- Rear half of a toy astronaut's helmet. It closes over the wired head and must open again for service. No screw may show.
- Datum: middle of the ear axis; x sideways, y aft, z up.
- Front half: meets at y 0; outline 61 wide, 28 up, flat base at z -27.8. It has a rebate 0.85 inside the outline, 1.4 deep. Two 4 mm posts at x ±18.5, z 0 end at y 3.6 and take 2 x 8 screws.
- Ears: teardrops of radius 12.5, tips aft, seated at x ±25.4 on flanges of radius 13.5. Two wires leave each at z ±6.2.
- Neck: 7.2 mm legs at x ±8.5, y 0, under a 26 x 10 x 1.8 plate whose underside is at z -25.96. The legs stand on the torso's collar, 27 wide, whose top at z -27.8 also carries the helmet's base.
- A trim band covers z ±8 round the back. Its four hooks at x ±8 have outer faces at z ±8 and 0.5 mm barbs that catch at y 23.4.
- 60,000 a year.

Screws must not show, and the trim band covers just the height at which the front half's posts stand. So the two screws enter from behind through wells 4.4 mm wide at the head, and the band hides their mouths. Under each head 1.4 mm of wall is left, so 6.6 mm of thread bites in the post.

The shell is injection moulded in white ABS with a 1.8 mm wall, drawn straight aft. A lip 0.8 mm thick and 1.2 mm high enters the front half's rebate and keeps the outlines flush.

A solid seat would be up to 5 mm thick above and below each ear's tip, nearly three times the wall, and would leave sink marks in the white face beside the ear. So each seat is cored from the seam into six fore-and-aft webs, which carry the ear's flange under the 1.8 mm skin. They are 0.7 mm thick at the seam and 1.2 mm at the far end, two thirds of the wall. They reach in to x ±21, because they stand free for up to 10 mm where they carry the flange. If the front half takes half of a 50 N push on the ear and the four outer webs share the rest, each bears 6.3 N and some 21 MPa at its root, half of what ABS stands. Webs that ended at x ±24 would see some 200 MPa and break.

Closing the helmet also fixes other pieces. Each ear's flange is trapped in a groove, half of it in this shell. The floor rises aft by 0.6 degrees and so takes up the 0.04 mm under the neck plate, but with only 0.02 mm to spare at the plate's edge. Mouldings scatter by some 0.05 mm, so the head may still rattle: the height of the plate's underside must be set in the neck's mould after the first shots. Four slots with catches behind them receive the band's hooks, and the ear wires pass between the webs.

The part in CadQuery (millimetres):

```python
"""Helmet rear."""

import math
import cadquery as cq

RIB_DRAFT = 0.6
PLAY = 0.15  # a side, between mouldings that nest
BIG_CLEAR = 2.3
BIG_BOSS = 4.0
BIG_WELL = 4.4
HEAD_HALF, HEAD_FRONT, HEAD_REAR, HEAD_CROWN, HEAD_CHIN = 30.5, 31.9, 33.7, 28, 31.5
HEAD_FULL, BROW_FULL, JAW_FULL, NAPE_FULL = 2.4, 2.7, 2.45, 2.3  # 2 is an ellipse, more is fuller
HEAD_BASE, HEAD_WALL = -27.8, 1.8
BAND_HALF = 8
EAR_R = 12.5
EAR_TIP_R = 3.5
EAR_TIP_Y = 14.5
EAR_BASE = 25.4
LIP, LIP_HIGH = 0.9, 1.2
HELMET_SCREW_X = 18.5
HELMET_SCREW_Y = 3
EAR_SEAT = 24
EAR_FLANGE_R = 13.5
EAR_FLANGE_TOP = 26.6
EAR_WEBS = (-12.5, -9, -4, 4, 9, 12.5)  # heights of the webs that carry an ear; its wires pass between 4 and 9
EAR_WEB_IN, EAR_WEB_WIDE = 21, 0.7  # how far in they reach, and their thickness at the seam
HOOK_X, HOOK_CATCH, HOOK_HALF = 8, 23.5, (1.4, 2.1)  # half widths at tip and root
NECK_X = 8.5
NECK_D = 7.2
SIDES = (1, -1)
FAR = 200


def sin(degrees):
    return math.sin(math.radians(degrees))


def cos(degrees):
    return math.cos(math.radians(degrees))


def tan(degrees):
    return math.tan(math.radians(degrees))


def block(x=(-FAR, FAR), y=(-FAR, FAR), z=(-FAR, FAR)):
    """The room between two values on each axis."""
    x, y, z = sorted(x), sorted(y), sorted(z)
    return cq.Solid.makeBox(x[1] - x[0], y[1] - y[0], z[1] - z[0], cq.Vector(x[0], y[0], z[0]))


def boss(tip, d, length, draft=RIB_DRAFT):
    """A drafted post or core pin, d across at its tip, which widens aft toward its root."""
    return cq.Solid.makeCone(d / 2, d / 2 + length * tan(draft), length, cq.Vector(*tip), cq.Vector(0, 1, 0))


def rib(x, y, z, draft=RIB_DRAFT):
    """A drafted wall or pocket. Its y range runs from tip to root; the other two ranges hold at the tip."""
    tip, root = y
    wide, high = abs(x[1] - x[0]), abs(z[1] - z[0])
    more = abs(root - tip) * tan(draft)
    return (
        cq.Workplane("XZ", origin=((x[0] + x[1]) / 2, tip, (z[0] + z[1]) / 2))
        .rect(wide, high)
        .workplane(offset=tip - root)
        .rect(wide + 2 * more, high + 2 * more)
        .loft(ruled=True)
    )


def squircle(angle, fullness):
    """A point of the unit superellipse."""
    reach = (abs(cos(angle)) ** fullness + abs(sin(angle)) ** fullness) ** (-1 / fullness)
    return reach * cos(angle), reach * sin(angle)


def closed_curve(points):
    edge = cq.Edge.makeSpline([cq.Vector(*p) for p in points], periodic=True, parameters=list(range(len(points) + 1)))
    return cq.Wire.assembleEdges([edge])


def helmet_skin(inset=0.0):
    sections = []
    for k in range(-8, 9):
        size, across = squircle(9.5 * k, HEAD_FULL)
        points = []
        for angle in (-90 + 11.25 * j for j in range(32)):
            front, upper = cos(angle) < 0, sin(angle) > 0
            u, v = squircle(angle, (BROW_FULL if upper else JAW_FULL) if front else NAPE_FULL)
            points.append((
                across * (HEAD_HALF - inset),
                u * size * ((HEAD_FRONT if front else HEAD_REAR) - inset),
                v * size * ((HEAD_CROWN if upper else HEAD_CHIN) - inset),
            ))
        sections.append(closed_curve(points))
    return cq.Workplane(obj=cq.Solid.makeLoft(sections))


def teardrop(z, height, r=EAR_R, tip_r=EAR_TIP_R, tip_y=EAR_TIP_Y, inset=0.0):
    """A prism with the ear's outline; its tip points aft."""
    r, tip_r = r - inset, tip_r - inset
    lean = math.degrees(math.asin((r - tip_r) / tip_y))
    big_x, big_y = r * cos(lean), r * sin(lean)
    small_x, small_y = tip_r * cos(lean), tip_y + tip_r * sin(lean)
    return (
        cq.Workplane("XY", origin=(0, 0, z))
        .moveTo(-big_x, big_y)
        .threePointArc((0, -r), (big_x, big_y))
        .lineTo(small_x, small_y)
        .threePointArc((0, tip_y + tip_r), (-small_x, small_y))
        .close()
        .extrude(height)
    )


def seam(inset):
    """The helmet's outline at its seam."""
    spots = [squircle(-90 + 7.5 * k, HEAD_FULL) for k in range(48)]
    return closed_curve([(u * (HEAD_HALF - inset), 0, v * ((HEAD_CROWN if v > 0 else HEAD_CHIN) - inset)) for u, v in spots])


def ear_pocket(side):
    """The half of an ear's seat, with the groove for its flange, that lies in the rear shell."""
    flange = (
        cq.Workplane("XY", origin=(0, 0, EAR_SEAT + 0.6))
        .circle(EAR_FLANGE_R + PLAY)
        .extrude(EAR_FLANGE_TOP + PLAY - EAR_SEAT - 0.6)
    )
    return (
        teardrop(EAR_SEAT + 0.6, 30, inset=-PLAY)
        .union(flange)
        .cut(rib((-20, 20), (0, 30), (EAR_SEAT, EAR_BASE - 0.2)))
        .cut(block(y=(0, -FAR)))
        .rotate((0, 0, 0), (0, 1, 0), 90 * side)
    )


def helmet_half(inside):
    """The rear shell with its flat base, ear seats and neck notches; inside: the walls and bosses that stand in it."""
    room = (
        helmet_skin(HEAD_WALL)
        .cut(block(y=(-0.5, -FAR)))
        .cut(rib((-40, 40), (-1, 40), (-40, HEAD_BASE + HEAD_WALL)))
    )
    for side in SIDES:
        for z in EAR_WEBS:  # a solid seat would sink
            room = room.cut(rib((side * EAR_WEB_IN, side * 40), (-1, 30), (z - EAR_WEB_WIDE / 2, z + EAR_WEB_WIDE / 2)))
    for wall in inside:
        room = room.cut(wall)

    shell = (
        helmet_skin()
        .cut(block(y=(0, -FAR)))
        .cut(rib((-40, 40), (0, 40), (-40, HEAD_BASE)))
        .cut(room)
    )
    for side in SIDES:
        shell = shell.cut(ear_pocket(side))
    necks = (
        cq.Workplane("XY", origin=(0, 0, HEAD_BASE - 1))
        .pushPoints([(side * NECK_X, 0) for side in SIDES])
        .circle(NECK_D / 2 + PLAY)
        .extrude(4)
    )
    return shell.cut(necks)


def helmet_wells():
    return [boss((side * HELMET_SCREW_X, HELMET_SCREW_Y + 2, 0), BIG_WELL, 30) for side in SIDES]


def hook_slots():
    half = HOOK_HALF[1] + PLAY
    return [
        rib((side * HOOK_X - half, side * HOOK_X + half), (34, HOOK_CATCH - 1), (row * 6, row * (BAND_HALF - 0.05)))
        for side in SIDES
        for row in SIDES
    ]


inside = []
for side in SIDES:
    inside.append(boss((side * HELMET_SCREW_X, HELMET_SCREW_Y, 0), BIG_WELL + 2.6, 28))
    inside += [rib((side * HOOK_X - 3.3, side * HOOK_X + 3.3), (HOOK_CATCH, 40), (row * 7, row * (BAND_HALF + 1.2))) for row in SIDES]  # catches for the band

lip = (
    cq.Workplane("XZ")
    .add(seam(LIP + 0.05))
    .add(seam(HEAD_WALL - 0.05))
    .toPending()
    .extrude(LIP_HIGH)
    .cut(block(z=(-16, 16)))
    .cut(block(z=(-40, HEAD_BASE + 3.5)))
)

rear = helmet_half(inside).union(lip)
for tool in [*helmet_wells(), *hook_slots()]:
    rear = rear.cut(tool)
for d, depth in ((BIG_CLEAR, 2), (BIG_BOSS + 0.2, 0.6)):
    holes = (
        cq.Workplane("ZX", origin=(0, HELMET_SCREW_Y, 0))
        .pushPoints([(0, side * HELMET_SCREW_X) for side in SIDES])
        .circle(d / 2)
        .extrude(depth)
    )
    rear = rear.cut(holes)

result = rear
```
